- Fixed vanes between two spinning discs of a turbomolecular pump. They pass gas downward and turn back what comes up.
- The discs are already on the rotor when the vanes go in, so they must enter from the side.
- Datum: mid-height of the slot that grips the outer edge, on the pump's axis. The slot is 0.5 mm high, between rings of 103.4 mm bore, and closed outside at 107.7 mm.
- Rotor hub: 48 mm across. Rotor blades, r 38 to 51, set at 20°, turn clockwise seen from above; their lower edges are 3.45 mm above the datum, and the next disc's top is 1.55 mm below it.
- The rotor may drop or rise 0.25 mm when it lands.
- Low-pressure nitrogen, argon or helium; no dust allowed.
- 2,400 a year.

Side entry means a half disc, with 0.2 mm between the two halves once they meet. At 2,400 a year, cutting and pressing sheet is far quicker than milling vanes. 5052-H32 is soft enough to twist, and 0.5 mm fills the slot.

A laser cuts 18 vanes per half, one every 10°, from r 38 to 50 opposite the rotor blades. Each stays joined by a 1 mm web at either end. The press twists it up about those webs to 18°, against the slope of the rotor blades.

The angle is limited by the disc above. At 18° the vane's edge stays 0.9 mm below the blades; at 25° it would almost touch. Below, 1.2 mm remains.

The inner part stays flat and ends 0.7 mm from the hub, which hinders gas from leaking back. The outer rim, 107.4 mm across, drops into the slot with 0.15 mm to spare all round.

The model, in CadQuery:

```python
"""Outlet stator half."""

from math import radians, tan
import cadquery as cq

TIP_R = 51
HUB_R = 24
STATORS = {"outlet": (38, 18)}  # vane root, angle
SHEET, VANE_PITCH, WEB, SLIT, HUB_GAP = 0.5, 10, 1, 0.8, 0.7
STEP_R = 53.8
VANES = [2.5 + a for a in range(0, 180, VANE_PITCH)]


def vane_outline(root):
    tip, slope = TIP_R - WEB, tan(radians(VANE_PITCH))
    points = [(root, -WEB / 2), (tip, -WEB / 2), *[(r, r * slope - WEB / 2 - SLIT) for r in (tip, root)]]
    return cq.Workplane("XY", origin=(0, 0, -SHEET / 2)).polyline(points).close()


def make_stator_half(kind):
    """Each vane hangs on a narrow web at either end, and is twisted up about them; the rim covers the rotor's tip gap."""
    root, angle = STATORS[kind]
    tip = TIP_R - WEB

    vane = vane_outline(root).extrude(SHEET).rotate((0, 0, 0), (1, 0, 0), angle)
    for level, twisted, side in ((root - WEB, root, -1), (TIP_R - 0.05, tip, 1)):
        web = (
            cq.Workplane("YZ", origin=(level, 0, 0))
            .rect(WEB, SHEET)
            .transformed(rotate=(0, 0, angle), offset=(0, 0, twisted - level))
            .rect(WEB, SHEET)
            .loft(ruled=True)
        )
        tab = cq.Workplane("XY", origin=(level + side / 2, 0, 0)).box(1, WEB, SHEET)
        vane = vane.union(web).union(tab)

    half = (
        cq.Workplane("XY", origin=(0, 0, -SHEET / 2))
        .circle(STEP_R - 0.1)
        .circle(TIP_R)
        .extrude(SHEET)
    )
    hub = (
        cq.Workplane("XY", origin=(0, 0, -SHEET / 2))
        .circle(root - WEB)
        .circle(HUB_R + HUB_GAP)
        .extrude(SHEET)
    )
    side_kept = cq.Workplane("XY", origin=(0, 0.1, 0)).box(
        2 * STEP_R, STEP_R, 2 * SHEET, centered=(True, False, True)
    )
    half = half.union(hub).intersect(side_kept)
    for a in VANES:
        half = half.union(vane.rotate((0, 0, 0), (0, 0, 1), a))
    return half


result = make_stator_half("outlet")
```
